The front end of a conveyor's drum motor needs a turning cover that carries the drum on a fixed 40 mm shaft and passes the gear torque, 153 N m and twice that at the start, to the steel shell. Measured inward from the drum's front face, it holds a 40 × 80 × 18 mm bearing at 5 to 23 mm and a ring gear of 170.06 × 24 mm at 26 to 50 mm, with three 6 mm pins on a 158 mm circle; the shell begins at 6 mm, 214.5 mm outside with a 206 mm bore 50 mm deep. A pinion reaching 71.4 mm from the axis starts at 25 mm, and the bracket stands 21.5 mm outside the face. Belt load of 5,750 N runs round the joint once a turn, two 40 × 62 × 7 mm seals must keep oil in and jets of water out, and the yearly 3,000 must be removable for overhaul.

Hub, wall, rim and spigot make one thick round body, so I sand-cast it in iron, then turn it and grind the press fits. Iron grows with heat much as the steel shell does, so the fit keeps its grip.

The spigot is 206.1 mm, 0.1 mm tight. A circling load would still work it outward, so a groove 16 mm wide and 0.1 mm deep holds retaining compound. Heat softens the compound at overhaul, which a weld wouldn't allow. The O-ring groove lies further in, so the compound stays free of oil.

The ring gear is pressed into a 170 mm seat against a ledge. The pins help with the torque: 306 / 0.079 = 3,900 N at most, shared by three. The ledge opens to 147 mm, 2.1 mm clear of the pinion, and the bearing boss ends 2 mm ahead of it.

The hub stands 15.5 mm proud to house both seals, 6 mm short of the bracket. Its 41 mm hole leaves only a narrow gap round the shaft, which shields them from jets.

The model, in build123d:

```python
"""Front housing."""

import math
from build123d import *

SEAT_FIT = 0.02
END_D = 214.5
RIM = 6  # thickness of each end housing's flange; the shell's rubber lagging doesn't cover it
SEAT_D = 206
RIM_R, RIM_BAND, FACE_SINK = 3, 8, 0.5  # the face lies a little behind a turned band
HUB_D, HUB_H, HUB_LAND_D, HUB_SLOPE, HUB_R = 100, 15.5, 58, 14, 6
HOUSING_WALL, HOUSING_DRAFT = 10, 3
SPIGOT_D, SPIGOT_END = SEAT_D + 0.1, 50  # ground, and pressed into the shell's ground seat
BOND_D, BOND_FROM_S, BOND_TO_S = SPIGOT_D - 0.2, 17, 33  # a shallow groove for retaining compound, so that the belt can't work the housing out of the shell
O_GROOVE_D = 200
O_GROOVE_W = 5.4
O_RING_S = 41
SHAFT_HOLE = 41
SEAL_OD = 62
SEAL_S = -10
MAIN_BEARING = (40, 80, 18)  # ISO 15: NJ208 at the gears, 6208 at the rear
MAIN_BEARING_S, BEARING_BOSS_D = 5, 96
MAIN_SHOULDER_S = MAIN_BEARING_S + MAIN_BEARING[2]
RING_LEDGE_D = 147
RING_SEAT_D = 170
RING_S = 26
RING_PINS, RING_PIN_CIRCLE, RING_PIN, RING_PIN_DEPTH = 3, 158, (6, 40), 12  # ISO 8752: they stand in the housing, and guide the ring before its seat grips
UP = (Align.CENTER, Align.CENTER, Align.MIN)


def tan(degrees):
    return math.tan(math.radians(degrees))


def outline(*corners, plane=Plane.XZ):
    """A closed outline, as a rule the half section (radius, z) of a round piece. A third number rounds that corner."""
    with BuildSketch(plane) as shape:
        Polygon(*[corner[:2] for corner in corners], align=None)
        for u, v, radius in (corner for corner in corners if len(corner) == 3):
            fillet(shape.vertices().sort_by_distance((u, v))[0], radius)
    return shape.sketch


def bore(diameter, start, end, at=(0, 0)):
    """Takes a round hole along Z out of the piece that is being built."""
    with Locations((*at, min(start, end))):
        Cylinder(diameter / 2, abs(end - start), align=UP, mode=Mode.SUBTRACT)


def housing_face():
    """The cast face of an end housing, from the land round the shaft to the turned band."""
    hub, band = HUB_D / 2, END_D / 2 - RIM_BAND
    hub_edge = HUB_H - (HUB_D - HUB_LAND_D) / 2 * tan(HUB_SLOPE)
    return [(HUB_LAND_D / 2, -HUB_H, 40), (hub - hub_edge * tan(HOUSING_DRAFT), -hub_edge, HUB_R), (hub, FACE_SINK, 4), (band - 2, FACE_SINK), (band, 0)]


def housing_outside():
    """The half section that both end housings share: from the bearing boss through bores, hub, face and rim to the spigot's end."""
    seat, boss, spigot, groove = (MAIN_BEARING[1] - SEAT_FIT) / 2, BEARING_BOSS_D / 2, SPIGOT_D / 2, O_GROOVE_W / 2
    return [
        (boss + (MAIN_SHOULDER_S - HOUSING_WALL) * tan(HOUSING_DRAFT), HOUSING_WALL, 5), (boss, MAIN_SHOULDER_S),
        (seat + 0.5, MAIN_SHOULDER_S), (seat, MAIN_SHOULDER_S - 1), (seat, MAIN_BEARING_S),
        (SEAL_OD / 2 + 0.4, MAIN_BEARING_S), (SEAL_OD / 2, MAIN_BEARING_S - 1), (SEAL_OD / 2, SEAL_S),
        (SHAFT_HOLE / 2, SEAL_S), (SHAFT_HOLE / 2, 0.5 - HUB_H), (SHAFT_HOLE / 2 + 0.5, -HUB_H),
        *housing_face(), (END_D / 2, 0, RIM_R), (END_D / 2, RIM), (spigot, RIM),
        (spigot, BOND_FROM_S), (BOND_D / 2, BOND_FROM_S), (BOND_D / 2, BOND_TO_S), (spigot, BOND_TO_S),
        (spigot, O_RING_S - groove), (O_GROOVE_D / 2, O_RING_S - groove), (O_GROOVE_D / 2, O_RING_S + groove), (spigot, O_RING_S + groove),
        (spigot, SPIGOT_END - 3), (spigot - 3 * tan(15), SPIGOT_END),
    ]


seat, ledge = RING_SEAT_D / 2, RING_LEDGE_D / 2
with BuildPart() as housing:
    revolve(outline(*housing_outside(), (seat + 0.5, SPIGOT_END), (seat, SPIGOT_END - 2), (seat, RING_S), (ledge, RING_S), (ledge - 3, HOUSING_WALL, 8)), Axis.Z)
    with PolarLocations(RING_PIN_CIRCLE / 2, RING_PINS):
        bore(RING_PIN[0], RING_S, RING_S - RING_PIN_DEPTH - 2)

result = housing.part
```
